A guitar's vibrato hangs from this plate, which bridges an opening 72 mm wide in the body's face. Datum: top of the opening's rim, at the front face of the lever's upright; y toward the bridge, in mm. The opening runs to y 60.5.
- The upright, 68.5 wide and 3 thick, stands up through the plate. It tips about an axis at y −0.2, 6.35 below the datum: 6.85° forward, and 4.05° back, where the plate must stop it.
- A knife-edge block is fixed underneath by three M4 screws at y 13.5, x 0 and ±28. It pushes forward with 460 N.
- An M4 screw at y 47 pulls down with up to 255 N.
- A 9.5 mm socket at x 21.3, y 47 tips with the lever.
- The bridge's screws begin at y 87.
- Visible, touched by the hand. 300 a year.

It is a flat plate with holes, so it is laser-cut from 2 mm DC01 steel, drilled, countersunk, tumbled and chromed.

The slot for the upright does two jobs. Its rear edge lies at y −3.6. The upright's back face starts at −3 and, 8.35 mm above the axis, moves 0.6 mm in 4.05°, so it lands on that edge. The front edge, at 2.7, leaves room for the forward tilt.

The 255 N pull is the weak spot: a strip 40 mm wide, less the screw hole, would see 255 × 72 / 4 / (35.7 × 2² / 6) = about 190 MPa, and this soft steel may yield at 140. The rim in front, 13.5 mm from the screw, carries part of it; a test must show whether that is enough.

Six countersunk wood screws hold it outside the opening: four at the sides and two in front. The socket passes through a 12 mm hole, because it shifts by about 1 mm as it tips.

CAD program (FreeCAD, mm):

```python
"""Vibrato plate."""

import FreeCAD as App
import Part
from FreeCAD import Vector

VIBRATO_SINK = (4.4, 7)
PLATE_T = 2
LEVER_W = 68.5
PLATE_HALF = [(49, -14, 12), (51, 12, 80), (45.8, 76.2, 46)]
PLATE_SCREWS = [(s * x, y) for s in (-1, 1) for x, y in ((17.3, 67), (43, 20), (40.7, -5.5))]
FULCRUM_SCREWS = [(x, 13.5) for x in (-28, 0, 28)]
SLOT_REAR = -3.6
SLOT_FRONT = 2.7
SPRING_Y = 47
SOCKET_X = 21.3


def rounded(corners, thickness):
    points = [Vector(x, y, 0) for x, y, r in corners]
    outline = Part.makePolygon(points + points[:1])
    body = Part.Face(outline).extrude(Vector(0, 0, thickness))
    for x, y, r in corners:
        middle = Vector(x, y, thickness / 2)
        corner = min(body.Edges, key=lambda e: e.CenterOfMass.distanceToPoint(middle))
        body = body.makeFillet(r, [corner])
    return body


def mirrored(half):
    return half + [(-x, y, r) for x, y, r in reversed(half) if x]


def hole(x, y, diameter):
    return Part.makeCylinder(diameter / 2, PLATE_T, Vector(x, y, 0))


def countersink(x, y, diameter):
    # 90 degree cone, as deep as its radius
    r = diameter / 2
    return Part.makeCone(0, r, r, Vector(x, y, PLATE_T - r))


slot = Part.makeBox(
    LEVER_W + 1.5,
    SLOT_FRONT - SLOT_REAR,
    PLATE_T,
    Vector(-(LEVER_W + 1.5) / 2, SLOT_REAR, 0),
)
slot = slot.makeFillet(0.5, [e for e in slot.Edges if e.BoundBox.ZLength > PLATE_T / 2])

plate = rounded(mirrored([(0, -18, 250), *PLATE_HALF]), PLATE_T).cut(slot)
for x, y in [(0, SPRING_Y), *FULCRUM_SCREWS]:
    plate = plate.cut(hole(x, y, 4.3))
plate = plate.cut(hole(SOCKET_X, SPRING_Y, 12))
for x, y in PLATE_SCREWS:
    plate = plate.cut(hole(x, y, VIBRATO_SINK[0]))
    plate = plate.cut(countersink(x, y, VIBRATO_SINK[1]))

result = plate
Part.show(result)
```
